Design the cover for the electronics deck of a crop-spraying drone. Heights count from the arms' axis, other sizes from the aircraft's middle. Four 30 mm arm tubes leave at right angles, to the front, the rear and both sides, and the cover must drop over them from above. The deck plate reaches 101 mm sideways and 100 mm fore and aft, at height 20; its corners are cut off from (±101, ±51) to (±52, ±100). On it stand a controller to height 66, lead loops to 76 near (±47, ±38), and a 50 mm satellite antenna, centred 70 mm to the rear, to height 90; it needs a clear view of the sky. Propeller tips pass 160 mm from the middle at height 54 to 60. Four M3 screws enter tabs on the left and right sides, at height 6, 30 mm fore and aft of the middle; the tabs' faces are 105.1 mm out and lean inward 3° toward the top. Sun, rain, spray and rotor wash act on it. 200 a year.

Radio must pass, so the cover is plastic, and it lives in the sun, so it is ASA. At 200 a year I vacuum-form it over one raised tool rather than pay for an injection mould. That asks for an even wall, here 1.3 mm, rounded edges, and 3° of draft, which also lays the skirt flat on the leaning tabs.

The plan is an octagon 214 mm across, just outside the deck and well inside the propellers' 160 mm radius. The skirt starts 5 mm below the arms' axis. Above it only a spine about 120 mm wide rises to full height, 116 mm above the rim, over controller, lead loops and antenna. It slopes down to the front, where nothing tall stands, and sloping shoulders close the sides.

The arm notches are 34 mm round on the arms' axis. They leave 2 mm about the tube and are still 32.5 mm wide at the rim, so the cover lowers straight on. Notches and 3.4 mm screw holes are cut in a jig.

The part in CadQuery (millimetres):

```python
"""Canopy. Its origin is in the middle of the rim, 5 mm below the arms' axis; the front is at -y."""

import math
import cadquery as cq

ARM_Z = 455  # tube axes above the floor
M3_CLEAR = 3.4
CANOPY_Z = 450
CANOPY_HALF, CANOPY_FLAT, CANOPY_DRAFT = 104, 52, 3
CANOPY_EDGE, CANOPY_WALL = 3, 1.3
SKIRT_H, SPINE_H = 39, 113
SPINE_HALF_FOOT, SPINE_HALF_TOP = 61, 54.5
NOSE_FOOT, NOSE_TOP_Y, NOSE_R = (-110, 31), -32, 75
SHOULDER_X, SHOULDER_H, SHOULDER_FRONT_Y, SHOULDER_FOOT_Y = 50, 90, -14, -58
NOTCH_D = 34
CANOPY_SCREW_Y, CANOPY_SCREW_Z = 30, 461
DOWN = 90 - CANOPY_DRAFT
SKIRT_X = CANOPY_HALF + (CANOPY_EDGE - CANOPY_WALL) / math.sin(math.radians(DOWN)) - (CANOPY_SCREW_Z - CANOPY_Z) / math.tan(math.radians(DOWN))  # inside, at the screws


def both_ways(quarter):
    """An outline that is symmetric about both axes, from its first quarter."""
    half = [*quarter, *((-x, y) for x, y in reversed(quarter))]
    return [*half, *((-x, -y) for x, y in half)]


def polyhedron(faces):
    """A solid from the corners of each of its faces."""
    sides = [cq.Face.makeFromWires(cq.Wire.makePolygon([cq.Vector(*p) for p in face], close=True)) for face in faces]
    return cq.Workplane(obj=cq.Solid.makeSolid(cq.Shell.makeShell(sides)))


def canopy_core():
    """Skirt, spine and two shoulders, sharp-edged; it reaches below the rim."""
    below, lean = 10, math.tan(math.radians(CANOPY_DRAFT))
    half, flat = CANOPY_HALF + below * lean, CANOPY_FLAT + below * lean * math.tan(math.pi / 8)
    drafted = (
        cq.Workplane("XY", origin=(0, 0, -below))
        .polyline(both_ways([(half, flat), (flat, half)]))
        .close()
        .extrude(SPINE_H + 2 * below, taper=CANOPY_DRAFT)
    )
    skirt = cq.Workplane("XY", origin=(0, 0, SKIRT_H)).rect(3 * half, 3 * half).extrude(-SPINE_H)
    section = (
        cq.Workplane("XZ")
        .polyline([(-SPINE_HALF_FOOT, 0), (SPINE_HALF_FOOT, 0), (SPINE_HALF_TOP, SPINE_H + 5), (-SPINE_HALF_TOP, SPINE_H + 5)])
        .close()
        .extrude(2 * half, both=True)
    )
    spine = (
        cq.Workplane("YZ")
        .polyline([NOSE_FOOT, (NOSE_TOP_Y, SPINE_H), (2 * half, SPINE_H), (2 * half, NOSE_FOOT[1])])
        .close()
        .extrude(half, both=True)
        .edges("|X").edges(">Z").edges("<Y")
        .fillet(NOSE_R)
        .intersect(section)
    )

    x, y = CANOPY_HALF - SKIRT_H * lean - 0.3, CANOPY_FLAT - 1
    a, b, c, d, e, f = [(x, -y, SKIRT_H), (x, y, SKIRT_H), (SHOULDER_X, x + 1, SKIRT_H), (SHOULDER_X, SHOULDER_FOOT_Y, SKIRT_H), (SHOULDER_X, SHOULDER_FRONT_Y, SHOULDER_H), (SHOULDER_X, x - 1, SHOULDER_H)]
    shoulder = polyhedron([(a, d, c, b), (c, d, e, f), (a, b, f, e), (a, e, d), (b, c, f)])

    return drafted.intersect(skirt.union(spine).union(shoulder).union(shoulder.mirror("YZ")))


def grown(body, amount):
    """The body with all its faces moved out and its edges rounded."""
    shells = body.solids().val().shell([], amount).Shells()
    outer = max(shells, key=lambda s: s.BoundingBox().DiagonalLength)
    return cq.Workplane(obj=cq.Solid.makeSolid(outer))


core = canopy_core()
outside, inside = grown(core, CANOPY_EDGE), grown(core, CANOPY_EDGE - CANOPY_WALL)
below_rim = cq.Workplane("XY").rect(3 * CANOPY_HALF, 3 * CANOPY_HALF).extrude(-CANOPY_HALF)
canopy = outside.cut(inside).cut(below_rim)

for plane in ("YZ", "XZ"):  # notches for the arms
    canopy = canopy.cut(
        cq.Workplane(plane, origin=(0, 0, ARM_Z - CANOPY_Z)).circle(NOTCH_D / 2).extrude(1.5 * CANOPY_HALF, both=True)
    )

# On the skirt's inner face, z pointing out.
out = (math.sin(math.radians(DOWN)), 0, math.cos(math.radians(DOWN)))
screws = (
    cq.Workplane(cq.Plane(origin=(SKIRT_X, 0, CANOPY_SCREW_Z - CANOPY_Z), xDir=(0, 1, 0), normal=out))
    .pushPoints([(-CANOPY_SCREW_Y, 0), (CANOPY_SCREW_Y, 0)])
    .circle(M3_CLEAR / 2)
    .extrude(5, both=True)
)
canopy = canopy.cut(screws).cut(screws.mirror("YZ"))

result = canopy
```
